Where a 0.9 mm fibre lead leaves its plug, it needs a flexible support that keeps it from kinking when it hangs off to one side. Please design that support.

Datum: z = 0 is 0.1 mm behind the plug's frame, with z running along the lead. The plug offers a round tail, 2.8 in diameter from z 0 to 3.0. There it steps up to a 3.1 ring, which tapers to 2.6 at z 4.5, where the tail ends. The support is pushed on from behind by hand, after the lead has been threaded through it, and must hold without glue.

The lead slides up to 1.6 mm lengthwise each time the plug is mated, so it may not be gripped. Other plugs sit close alongside: stay within the frame's 4.47 mm square. There is no close limit on length. Indoor use, -10 to 60 C. Quantity: 30,000 a year.

It has to stretch over a ring and bend with the lead, so it is injection moulded in a thermoplastic elastomer (TPE).

The bore starts at 2.6 mm, 0.2 mm under the tail. At the ring it is 2.54 mm, so the rubber stretches by 22 % and closes in front of the step. Beyond the tail the bore narrows to 1.0 mm at the tip, which leaves the lead free to slide.

Outside, the barrel is 4.0 mm as moulded. Stretched over the tail it swells to about 4.1 mm, and to as much as 4.3 mm at the ring, so it stays inside the frame's 4.47 mm square. A 4.4 mm barrel would lie inside the square as moulded, but would swell to about 4.5 mm at its mouth and 4.7 mm at the ring, and miss the width limit by 0.2 mm at the worst. The outside tapers between z 5.5 and 11.5 to a slim end, 2.2 mm at the tip, and the whole boot is 16.2 mm long. The wall falls from 0.7 mm to 0.6 mm and the outside narrows to just over half, so the boot is stiff at the plug and soft at the tip, and the bend spreads along it. Blends of 12 mm radius avoid a sharp change in stiffness.

Every diameter shrinks toward the tip, so the part draws off one tapered core pin along its axis.

The part in FreeCAD (millimetres):

```python
"""Boot."""

import FreeCAD as App
import Part
from FreeCAD import Vector
from math import radians, sin, tan

DRAFT = 0.6
TAIL_D = 2.8
BOOT_D, BOOT_TIP_D, BOOT_L, BOOT_BARREL, BOOT_CONE, BOOT_BLEND = 4.0, 2.2, 16.2, 5.5, 11.5, 12  # the barrel swells to 4.3 over the tail's ring
BOOT_GRIP, BOOT_BORE = 0.2, 1


def taper(length):
    """What draft adds to a diameter over this length."""
    return 2 * length * tan(radians(DRAFT))


def blend(before, corner, after, radius):
    """Start, middle and end of the arc that rounds a corner."""
    a = (before - corner).normalize()
    b = (after - corner).normalize()
    half = a.getAngle(b) / 2
    setback = radius / tan(half)
    middle = corner + (a + b).normalize() * (radius / sin(half) - radius)
    return [corner + a * setback, middle, corner + b * setback]


BOOT_BORES = [(TAIL_D - BOOT_GRIP, 0), (TAIL_D - BOOT_GRIP - taper(BOOT_BARREL), BOOT_BARREL), (BOOT_BORE + taper(BOOT_L - BOOT_CONE), BOOT_CONE), (BOOT_BORE, BOOT_L)]

tip = Vector(BOOT_TIP_D / 2, 0, BOOT_L)
waist = Vector(BOOT_TIP_D / 2 + taper(BOOT_L - BOOT_CONE), 0, BOOT_CONE)
shoulder = Vector((BOOT_D - taper(BOOT_BARREL)) / 2, 0, BOOT_BARREL)
mouth = Vector(BOOT_D / 2, 0, 0)
bore = [Vector(d / 2, 0, z) for d, z in BOOT_BORES]

waist_arc = blend(tip, waist, shoulder, BOOT_BLEND)
shoulder_arc = blend(waist, shoulder, mouth, BOOT_BLEND)

wall = Part.Face(Part.Wire([
    Part.Arc(*waist_arc).toShape(),
    Part.makeLine(waist_arc[-1], shoulder_arc[0]),
    Part.Arc(*shoulder_arc).toShape(),
    *Part.makePolygon([shoulder_arc[-1], mouth, *bore, tip, waist_arc[0]]).Edges,
]))

boot = wall.revolve(Vector(0, 0, 0), Vector(0, 0, 1), 360)

result = boot
Part.show(result)
```
